- Body of a small valve low on a transformer tank, for drawing oil samples.
- All lengths run outward from the face that seals on the tank.
- Tank socket: G1 female thread, 18 mm deep; flat seal 33.5 x 46 mm.
- Spindle, when shut: a 90° cone, 10 mm across at 3 mm; a thread M18 x 1.5 from 13 to 20 mm; a 19.9 mm head that ends at 29 mm, with an O-ring 17 x 2 at 26 mm. It goes in from outside and opens by 4.5 mm.
- A bore circlip 20 x 1 (groove 21 x 1.1 mm) must stop the open spindle.
- Sampling hose: a nipple M12 x 1.5, square to the spindle.
- The O-ring must survive fitting; it is replaced whenever the spindle comes out.
- Oil at up to 0.32 bar, design for 0.35; rain outside.
- Yearly need: 500.

Seat, thread and seal bore must share one axis, or the cone leaks. All three are therefore turned from one end in one chucking. C360 brass cuts cleanly and does not rust; it is nickel plated.

- **46 mm square bar, 37 mm long:** it covers the tank seal's full width, and gives flats for a spanner and for the hose's thread.
- **Seat:** a 10 mm bore opens into a 90° cone at 3 mm. The outlet, centred at 13 mm, meets the chamber just beyond it.
- **Seal bore, 20 mm:** it squeezes the O-ring from 2 to 1.5 mm.
- **Circlip groove:** it puts the clip's inner face at 29 + 4.5 = 33.5 mm. Its outer flank is square, to take the spindle's push.
- **Two 20° cones:** the ring is 17 + 2 x 2 = 21 mm across when free, so the mouth opens to 21.2 mm. The second cone leads the ring out of the groove, whose inner edge would otherwise cut it.

The model, in OpenSCAD:

```openscad
// Drain body. From the tank outward: the seat, the outlet, the spindle's thread, a smooth bore for its O-ring, and the circlip's groove.
//
// One cone leads the oiled ring into the mouth, and a second leads it out of the groove again; the circlip bears on the groove's square outer flank.

$fn = 96;
eps = 0.01;

FINE = 1.5;  // pitch of the fittings' threads
// ISO 228 pipe thread
G1 = 33.25;
G1_PITCH = 2.309;
G1_DEPTH = 1.5;
G1_LEAD_IN = 30;
PORT_L = 16;
DRAIN_W = 46;
DRAIN_CORNER = 4;
DRAIN_L = 37;
DRAIN_OUTLET_D = 12;
DRAIN_OUTLET_AT = 13;
DRAIN_OUTLET_TAPPED = 10;  // M12 x 1.5, for a sampling hose's nipple
DRAIN_BORE = 10;
DRAIN_SEAT = 3;
DRAIN_THREAD_D = 18;
DRAIN_THREAD_ZS = [11, 22];
DRAIN_OPEN = 3 * 360;
SPINDLE_D = 20;
SPINDLE_END = 29;
// lead-in for the O-ring, to ISO 3601-2
SPINDLE_MOUTH_D = 21.2;
LEAD_IN_ANGLE = 20;
LEAD_IN_R = 1;
CIRCLIP_D = 21;
CIRCLIP_T = 1;
CIRCLIP_SLOT = 1.1;
CIRCLIP_AT = SPINDLE_END + FINE * DRAIN_OPEN / 360;  // stops the open spindle
CIRCLIP_GROOVE_AT = CIRCLIP_AT + CIRCLIP_T - CIRCLIP_SLOT;

function undercut_width(pitch) = ceil(1.6 * pitch);

// A G1 thread under a shoulder at z = 0.
module port_stud() {
    floor_r = G1 / 2 - 0.75 * G1_PITCH;
    end = -undercut_width(G1_PITCH);
    rotate_extrude()
        polygon([
            [0, -PORT_L],
            [G1 / 2 - G1_DEPTH, -PORT_L],
            [G1 / 2, G1_DEPTH * tan(G1_LEAD_IN) - PORT_L],
            [G1 / 2, end],
            [floor_r, end],
            [floor_r, 1],  // reaches into the body
            [0, 1]
        ]);
}

bore = DRAIN_BORE / 2;
chamber = (DRAIN_THREAD_D - FINE) / 2;
major = DRAIN_THREAD_D / 2;
gland = SPINDLE_D / 2;
mouth = SPINDLE_MOUTH_D / 2;
groove = CIRCLIP_D / 2;
slope = tan(LEAD_IN_ANGLE);
low = DRAIN_THREAD_ZS[0];
high = DRAIN_THREAD_ZS[1];

// The rounded corner at height z, where the gland's wall turns into a lead-in cone.
function lead_in(z) = [
    for (i = [0:8])
        let (a = i * LEAD_IN_ANGLE / 8)
        [gland + LEAD_IN_R * (1 - cos(a)),
         z + LEAD_IN_R * (sin(a) - tan(LEAD_IN_ANGLE / 2))]
];

module spindle_bore() {
    rotate_extrude()
        polygon(concat(
            [
                [0, -PORT_L - eps],
                [bore, -PORT_L - eps],
                [bore, DRAIN_SEAT],
                [chamber, DRAIN_SEAT + chamber - bore],
                [chamber, low],
                [major, low],
                [major, high],
                [gland, high]
            ],
            lead_in(CIRCLIP_GROOVE_AT - (groove - gland) / slope),
            [
                [groove, CIRCLIP_GROOVE_AT],
                [groove, CIRCLIP_GROOVE_AT + CIRCLIP_SLOT],
                [gland, CIRCLIP_GROOVE_AT + CIRCLIP_SLOT]
            ],
            lead_in(DRAIN_L - (mouth - gland) / slope),
            [
                [mouth, DRAIN_L],
                [mouth, DRAIN_L + eps],
                [0, DRAIN_L + eps]
            ]
        ));
}

module outlet() {
    translate([DRAIN_W / 2, 0, DRAIN_OUTLET_AT])
        rotate([0, -90, 0]) {
            cylinder(d = DRAIN_OUTLET_D - FINE, h = DRAIN_W / 2);
            translate([0, 0, -eps])
                cylinder(d = DRAIN_OUTLET_D, h = DRAIN_OUTLET_TAPPED + eps);
        }
}

difference() {
    union() {
        linear_extrude(DRAIN_L)
            offset(r = DRAIN_CORNER)
                offset(delta = -DRAIN_CORNER)
                    square(DRAIN_W, center = true);
        port_stud();
    }
    spindle_bore();
    outlet();
}
```
